- Holds one corner of a small circuit board above a toy car's wooden deck, so that the parts soldered underneath stay clear.
- Datum: axis of the board's fixing screw, at the deck's top face.
- Board: underside 2 mm up, level with a 2 mm foam pad under its far side. It has a 2.5 mm hole on the axis.
- Screw: 2.3 mm, with a 4.4 mm head. It passes through board and spacer and cuts into the deck.
- Nearest soldered pin: 0.6 mm across, 4.3 mm from the axis.
- A battery holder's wall stands 3.8 mm from the axis.
- Must not conduct.
- Load: the screw's clamping force only. 20,000 a year.

The height has to be 2 mm, it must insulate, and the load is plain compression. A plywood washer does all three. Cut by laser from the scrap inside other 2 mm plywood pieces, it costs almost no material and no tool.

The hole is 2.5 mm, so the 2.3 mm screw passes freely and pulls the board down instead of threading into the spacer.

The outside is 5.5 mm across. That is wider than the screw's 4.4 mm head, so the board is supported all round where the head presses. It leaves 1.25 mm to the nearest pin and about 1 mm to the battery holder. The ring of wood is 1.5 mm wide, enough to handle without breaking.

The part in CadQuery (millimetres):

```python
"""Board spacer."""

import cadquery as cq

PLY = 2
CLEAR_D = 2.5
SPACER_D = 5.5

spacer = (
    cq.Workplane("XY")
    .circle(SPACER_D / 2)
    .circle(CLEAR_D / 2)
    .extrude(PLY)
)

result = spacer
```
